- Needed: 400 a year, for the base of a turning robot.
- A 46 mm cable tube lies there in a loop, with a lower run, a bend and an upper run. This part carries the upper run past a connector wall.
- Heights are from the base's underside, angles and radii from the turning axis.
- The tube's centreline is at radius 221 mm; its upper run's underside is at 351 mm.
- It is fixed to a steel liner of 196 mm outside radius, which rises to 398 mm.
- The wall stands at 180°. Its inner face is flat, 235 mm from the axis; from 332 mm up, a recess 232 mm wide sets it back to 248 mm. Cables leave it below 320 mm.
- The bend's crest travels from 55° through 0° to 229° (−131°) and must stay free.
- As the robot turns, the tube is laid on the part and lifted off it at both ends, many times an hour.
- Load: the tube's weight, some 20 N.

The load is small; what matters is that the tube gets on and off without catching.

A flat arc of 3 mm S235 does it, welded by its inner edge to the liner, so that no post stands in the lower run's way. It runs from radius 196 to 245 mm: the tube's outer side is at 244 mm, and the wall is still 3 mm away.

The flat part spans 112°, from 105° to 217°. That covers the wall and leaves the bend its room. Each end is bent down by 30° over a 6 mm radius and goes on for 30 mm, so it drops about 16 mm. The tube meets a slope there, not a cut edge. With these ramps the shelf ends at about 97° and 225°, short of the bend's crest at 55° and 229°.

Laser cutting and two press-brake bends make it without tooling. It is powder coated together with the guide after welding.

The part in build123d (millimetres):

```python
"""Guide shelf. z = 0 is the underside of its flat part, 348 mm above the base's underside; +x points to 161°."""

from build123d import *

X = Vector(1, 0, 0)
Y = Vector(0, 1, 0)


def face(at, out, x=None):
    """A place whose z points along out."""
    return Plane(at, x_dir=x or (Y if abs(Vector(out).X) > 0.99 else X), z_dir=out).location


LINER_R = 194
LINER_T = 2
SHELF = (LINER_R + LINER_T, 245, 56, 3)
SHELF_RAMP = (30, 6, 30)


def rolled(radius, thickness, height, arc):
    """A piece of a ring about z, as wide as thickness and as high as height; its middle lies on +x."""
    with BuildPart() as part:
        with BuildSketch(Plane.XZ.rotated((0, 0, -arc / 2))):
            with Locations((radius, 0)):
                Rectangle(thickness, height, align=Align.MIN)
        revolve(axis=Axis.Z, revolution_arc=arc)
    return part.part


(inner, outer, half, thickness), (length, radius, angle) = SHELF, SHELF_RAMP
with BuildPart() as part:
    add(rolled(inner, outer - inner, thickness, 2 * half))
    with BuildSketch(Plane(Rot(0, 0, half) * face((inner, 0, -radius), X))):
        with BuildLine():
            bend = CenterArc((0, 0), radius + thickness / 2, 90, -angle)
            PolarLine(bend @ 1, length, -angle)
        trace(line_width=thickness)
    mirror(extrude(amount=outer - inner), Plane.XZ)

result = part.part
```
